- Job: stands under one leg of a moving simulator cockpit, and lets the leg lean while it slides in a floor cup.
- Datum: upper face of the acetal sliding disc below, on the axis. The disc is 32 mm across, has a central hole for a countersunk M3, and must stay with the foot.
- Above: an 18 mm ball, centre at 16 mm, in an acetal seat 23.8 mm across and 11 mm high with a 5.5 mm, 45° lower edge. A keeper 23.8 × 4.2 mm lies on it and must be held down against 10 N, yet come out.
- Around: a cup of 80 mm bore, up to height 21. The foot moves 7.3 mm each way and must stop soon after. A foam ring, bore 36.5 mm, grips it from 4 to 16.
- A flat face 13 mm above the ball's centre, reaching 30 mm out, leans 11.1° about that centre.
- Load: 917 N steady, 9 kN shock.
- 8,000 a year, indoors.

The foot is a round body with a precise socket, so it is die-cast in A380 and the socket is turned.

- The 24 mm socket ends in a 45° cone on a 5 mm floor, which puts the ball's centre at 16 mm.
- A groove 25.2 mm across, from 20.5 mm up, takes a standard circlip over the keeper.
- Underneath, a recess 32.3 mm wide and 1.2 mm deep holds the disc sideways, and an M3 thread in the floor holds it up. A cored ring 4.4 mm deep thins the heavy section under the cone. The remaining contact is about 536 mm², so 9 kN gives 17 MPa.
- The hub, 38 mm at its top, stretches the foam ring slightly.
- The 64 mm rim meets the cup after 8 mm.
- The top falls from 24 mm at the crown to 21 mm at the rim, which leaves about 2 mm under the leaning face.

The model, in FreeCAD:

```python
"""Foot."""

import math
import FreeCAD as App
import Part
from FreeCAD import Vector

DRAFT = 1  # degrees
LEAN = math.tan(math.radians(DRAFT))
LEAD_IN = 0.5
PAD_T = 2
CUP_FLOOR = 2.5
GLIDE_D = 32
GLIDE_T = 3.5
GLIDE_RECESS = 1.2
GLIDE_PLAY = 0.3
GLIDE_Z = PAD_T + CUP_FLOOR
FOOT_Z = GLIDE_Z + GLIDE_T
FOOT_D, FOOT_CROWN_D, FOOT_H, FOOT_RIM = 64, 32, 24, (17, 21)
FOOT_HUB_D, FOOT_FLOOR = 38, 5
SOCKET_D = 24
SOCKET_CONE = 5.5
SEAT_H = 11
KEEPER_H = 4.2
BALL_Z = FOOT_Z + FOOT_FLOOR + SEAT_H
CLIP_GROOVE_D = 25.2
CLIP_GROOVE_W = 1.3
CLIP_Z = BALL_Z + KEEPER_H + 0.3


def outline(points):
    """A closed outline; a third number rounds that corner."""
    corners = [Vector(p[0], 0, p[1]) for p in points]
    bends = []
    for i, p in enumerate(points):
        corner = corners[i]
        if len(p) == 2:
            bends.append([corner])
            continue
        r = p[2]
        back = (corners[i - 1] - corner).normalize()
        ahead = (corners[(i + 1) % len(corners)] - corner).normalize()
        half = back.getAngle(ahead) / 2
        start = corner + back * (r / math.tan(half))
        middle = corner + (back + ahead).normalize() * (r / math.sin(half) - r)
        end = corner + ahead * (r / math.tan(half))
        bends.append([start, middle, end])
    edges = []
    for i, bend in enumerate(bends):
        edges.append(Part.LineSegment(bends[i - 1][-1], bend[0]).toShape())
        if len(bend) == 3:
            edges.append(Part.Arc(*bend).toShape())
    return Part.Face(Part.Wire(edges))


def half_section(*runs):
    """Half of a turned piece's section, from runs of (radius, z)."""
    return outline([p for run in runs for p in run])


FOOT_CORING = [(10, 0), (10.5, 4.4, 0.9), (12.9, 4.4, 0.9), (13.4, 0)]  # a ring above the glide disc
FOOT_UNDERSIDE = [(0, 0), *FOOT_CORING, ((GLIDE_D + GLIDE_PLAY) / 2, 0), ((GLIDE_D + GLIDE_PLAY) / 2 + 0.2, -GLIDE_RECESS)]
FOOT_OUTSIDE = [(FOOT_HUB_D / 2 - 1.5 * FOOT_RIM[0] * LEAN, -GLIDE_RECESS, 1), (FOOT_HUB_D / 2, FOOT_RIM[0], 1), (FOOT_D / 2 - 0.2, FOOT_RIM[0]), (FOOT_D / 2, FOOT_RIM[1]), (FOOT_CROWN_D / 2, FOOT_H)]
FOOT_INSIDE = [(SOCKET_D / 2 + LEAD_IN, FOOT_H), (SOCKET_D / 2, FOOT_H - LEAD_IN), (SOCKET_D / 2, FOOT_FLOOR + SOCKET_CONE), (SOCKET_D / 2 - SOCKET_CONE, FOOT_FLOOR), (0, FOOT_FLOOR)]

foot = half_section(FOOT_UNDERSIDE, FOOT_OUTSIDE, FOOT_INSIDE).revolve(Vector(0, 0, 0), Vector(0, 0, 1), 360)
foot = foot.cut(Part.makeCylinder(3 / 2, FOOT_H, Vector(0, 0, -GLIDE_RECESS)))  # M3, for the glide disc
foot = foot.cut(Part.makeCylinder(CLIP_GROOVE_D / 2, CLIP_GROOVE_W, Vector(0, 0, CLIP_Z - FOOT_Z)))

result = foot
Part.show(result)
```
